An armrest pivots on the side of a reclining back. We need the fixed axle it turns on. Datum: the flat end face of the back's cross bar, distances outward.

- The face has an M8 thread, 16 mm deep, on the axis.
- From 0 to 10 mm the back's plastic skin surrounds the axle with a 20 mm hole. The bar flexes, so keep 3 mm clear all round.
- From 10 to 31 mm a fixed plastic boss with an 11.97 mm bore is pressed on.
- From 31.25 to 54.75 mm the armrest turns, in a 12.3 mm bore. A 16 mm washer outside retains it and must not clamp it.

The rider can push on the armrest with 500 N, centred 43 mm out. Make 20 a year.

A hollow axle lets one long M8 screw run through it into the bar, clamp it by its end and hold the washer. So the bore is 8.2 mm, and the part is turned from 42CrMo4 bar.

The foot is 14 mm across, the most that keeps 3 mm of room in the 20 mm hole. It widens the seat against the bar: 500 N at 43 mm makes 21.5 N m, and the joint stays closed while the screw pulls more than about 9 kN, which an M8 can do.

At 10 mm the axle steps down to 12 mm, and the step also stops the boss. This is the weakest section: 500 × 33 mm over 133 mm³ is 124 MPa in bending. The screw also squeezes the 60 mm² of steel there: a pull of 15 kN adds 249 MPa. That makes 373 MPa, well below the 650 MPa or more at which tempered 42CrMo4 yields.

The length is 55 mm, 0.25 more than the armrest reaches, so the washer bears on the axle and the armrest stays free.

The model, in FreeCAD:

```python
"""Arm axle."""

import FreeCAD as App
import Part
from FreeCAD import Vector

POST_Y = 270
ARM_PLAY = 0.25
ARM_OUT = 314.75
AXLE_D, AXLE_FOOT = 12, 14  # the arm's axle; its foot stands on the yoke, the back's cross bar
YOKE_END = 260


def turned(profile):
    """A profile of (radius, z), revolved about z."""
    points = [Vector(r, 0, z) for r, z in profile]
    face = Part.Face(Part.makePolygon(points + points[:1]))
    return face.revolve(Vector(0, 0, 0), Vector(0, 0, 1), 360)


AXLE_L = ARM_OUT + ARM_PLAY - YOKE_END
ARM_AXLE = [
    (4.1, 0),
    (AXLE_FOOT / 2, 0),
    (AXLE_FOOT / 2, POST_Y - YOKE_END),
    (AXLE_D / 2, POST_Y - YOKE_END),
    (AXLE_D / 2, AXLE_L - 0.3),
    (AXLE_D / 2 - 0.3, AXLE_L),
    (4.1, AXLE_L),
]

result = turned(ARM_AXLE)
Part.show(result)
```
